- Covers a drone's flight-control board, yet leaves every plug usable.
- Datum: centre of the board's top face; y to the nose.
- Four upright sockets, 4.05 mm high and 4.25 mm wide in x: at (-15, 8.5) 10.75 mm long, (-15, -7) 8.25, (15, 8.5) 13.25, (15, -7) 9.5. Plug latches hook over their outer edges and need finger room.
- Servo header at the tail, 17.8 mm wide and 7.6 high; plugs enter from behind.
- USB plug at the front middle: grip 10.6 mm wide, from z = -2.9 to 5.6.
- Lamp at (0, 14), to be seen from above.
- Board holes at (±15.5, ±23.5), with screw posts beneath.
- Lower case: 42.4 x 58.4 mm, corner radius 4, rim at z = -0.3.
- Height available: 18 mm.
- 3,000 a year, outdoors.

Two heights conflict: latches want a low cover, the servo header a tall one. The lid therefore has low ledges at both sides and a ridge along the middle.

The ledges lie 3.5 mm above the board, so the sockets stand 0.55 mm proud through close openings and their latches stay free. The ridge is 22.6 mm wide and 9.5 high. With a 1.5 mm wall it leaves 8 mm inside for the 7.6 mm header.

ABS is moulded with even walls, and the drafted sides release it. Notches at the tail and front, open at the skirt, clear the servo plugs and the USB grip without slides in the mould.

Posts reach down to the board at its four holes, so screws clamp lid, board and base together. The skirt hangs 2.8 mm and laps 2.5 mm over the lower case with about 0.2 mm of play. The lamp shows through a small triangular opening that points to the nose.

The part in CadQuery (millimetres):

```python
"""Autopilot lid. z = 0 is the board's top face."""

import math
import cadquery as cq

DRAFT = 1
INNER_R = 0.6  # inside corners of moulded cases


def oblong(x0, x1, y0, y1, radius=0):
    shape = cq.Sketch().polygon([(x0, y0), (x1, y0), (x1, y1), (x0, y1), (x0, y0)])
    return shape.vertices().fillet(radius) if radius else shape


def raised(outline, foot, height, draft=DRAFT):
    """An outline carried up from the height foot, narrowing by its draft."""
    return cq.Workplane("XY", origin=(0, 0, foot)).placeSketch(outline).extrude(height, taper=draft)


def cored(d, depth, draft=0.6):
    """A core pin's hole from z = 0 upward, d across at its far end."""
    mouth = d / 2 + depth * math.tan(math.radians(draft))
    return cq.Solid.makeCone(mouth, d / 2, depth)


CASE_WALL = 1.5
SEAM = 0.3
LAP_H = 2.5
LAP_PLAY = 0.1
POST_D = 4.8
POST_CLEAR = 2.4
PILOT_W = 38
PILOT_LEN = 54
PILOT_HOLES = [(sx * 15.5, sy * 23.5) for sx in (-1, 1) for sy in (-1, 1)]
PILOT_CASE = (PILOT_W + 4.4, PILOT_LEN + 4.4, 4)
PILOT_LID_H, RIDGE_H, RIDGE_W = 3.5, 9.5, 22.6  # the lid lies under the mouths of the GH sockets, so that their latches are free; its ridge covers the servo header and the USB socket
LID_INNER_R = CASE_WALL / 2  # where the lid's walls meet; their outside is rounded by one wall more, so that the wall stays even
SKIRT_H = SEAM + LAP_H
GH_SOCKETS = {"power": (-15, 8.5), "telemetry": (-15, -7), "satellite": (15, 8.5), "safety": (15, -7)}  # JST GH; the latches look outward
GH_WAYS = {"power": 6, "telemetry": 4, "satellite": 8, "safety": 5}  # no two alike, so that each lead latches only in its own socket
GH_PITCH, GH_UNIT_WAYS = 1.25, 6  # GH_SIZE is that of a socket with six ways
GH_SIZE = (4.25, 10.75, 4.05)
GH_ROOM = 0.6
USB_NOTCH_W = 12.8
USB_NOTCH_H = 5.8
HEADER_NOTCH_W = 19.8
LAMP_AT = (0, 14)


def case_outline(less=0):
    width, length, corner = PILOT_CASE
    return oblong(less - width / 2, width / 2 - less, less - length / 2, length / 2 - less, corner - less)


def lid_body(less):
    """The lid's outside, or with less = its wall the room in it: a skirt that comes down over the base, two ledges and the ridge."""
    ledge, top, half, side = PILOT_LID_H - less, RIDGE_H - less, RIDGE_W / 2 - less, PILOT_W
    lean = (top - ledge) * math.tan(math.radians(2 * DRAFT))
    section = (
        cq.Workplane("XZ", origin=(0, PILOT_LEN, 0))
        .polyline([(-side, -SKIRT_H), (side, -SKIRT_H), (side, ledge), (half, ledge), (half - lean, top), (lean - half, top), (-half, ledge), (-side, ledge)])
        .close()
        .extrude(2 * PILOT_LEN)
        .edges(cq.selectors.BoxSelector((-half - 0.1, -1, ledge - 0.1), (half + 0.1, 1, ledge + 0.1)))
        .fillet(LID_INNER_R + less)
    )
    body = raised(case_outline(less - CASE_WALL - 2 * LAP_PLAY), -SKIRT_H, SKIRT_H + RIDGE_H).intersect(section)
    walls = body.faces("not <Z").filter(lambda f: f.BoundingBox().zmin < 0)
    shoulders = walls.edges().filter(lambda e: e.BoundingBox().zmin > 0)
    ridge = body.edges("|Y and >Z")
    return body.newObject(shoulders.vals() + ridge.vals()).fillet(LID_INNER_R + CASE_WALL - less)


def lid_notches():
    usb = oblong(-USB_NOTCH_W / 2, USB_NOTCH_W / 2, PILOT_LEN / 2, PILOT_LEN / 2 + 6)
    header = oblong(-HEADER_NOTCH_W / 2, HEADER_NOTCH_W / 2, -PILOT_LEN / 2 - 6, -PILOT_LEN / 2)
    notches = [raised(usb, -SKIRT_H, SKIRT_H + USB_NOTCH_H, 5), raised(header, -SKIRT_H, SKIRT_H + RIDGE_H - CASE_WALL - 0.1, 3)]
    return [notch.edges("|Y and >Z").fillet(LID_INNER_R) for notch in notches]


def gh_length(size, ways):
    """The length of a GH socket or plug with so many ways."""
    return size[1] + (ways - GH_UNIT_WAYS) * GH_PITCH


lid = lid_body(0).cut(lid_body(CASE_WALL))

post = cq.Solid.makeCone(POST_D / 2 - 0.1, POST_D / 2, PILOT_LID_H - 1)
for x, y in PILOT_HOLES:
    lid = lid.union(cq.Workplane(obj=post.translate(cq.Vector(x, y, 0))))
ceiling = PILOT_LID_H - CASE_WALL
lid = (
    lid.edges("%CIRCLE")
    .filter(lambda e: abs(e.Center().z - ceiling) < 0.01 and e.radius() < POST_D / 2)
    .fillet(INNER_R)
)
for x, y in PILOT_HOLES:
    lid = lid.cut(cq.Workplane(obj=cored(POST_CLEAR, PILOT_LID_H).translate(cq.Vector(x, y, 0))))

for port, (x, y) in GH_SOCKETS.items():
    opening = (
        cq.Workplane("XY", origin=(x, y, 0))
        .rect(GH_SIZE[0] + GH_ROOM, gh_length(GH_SIZE, GH_WAYS[port]) + GH_ROOM)
        .extrude(RIDGE_H)
        .edges("|Z")
        .fillet(0.4)
    )
    lid = lid.cut(opening)

# points to the nose, and shows the processor's lamp on the bench
arrow_h = math.sqrt(6**2 - 2.5**2)
arrow = (
    cq.Workplane("XY", origin=(*LAMP_AT, 0))
    .polyline([(-2.5, -arrow_h / 3), (2.5, -arrow_h / 3), (0, 2 * arrow_h / 3)])
    .close()
    .extrude(RIDGE_H)
    .edges("|Z")
    .fillet(INNER_R)
)
lid = lid.cut(arrow)

for notch in lid_notches():
    lid = lid.cut(notch)

result = lid
```
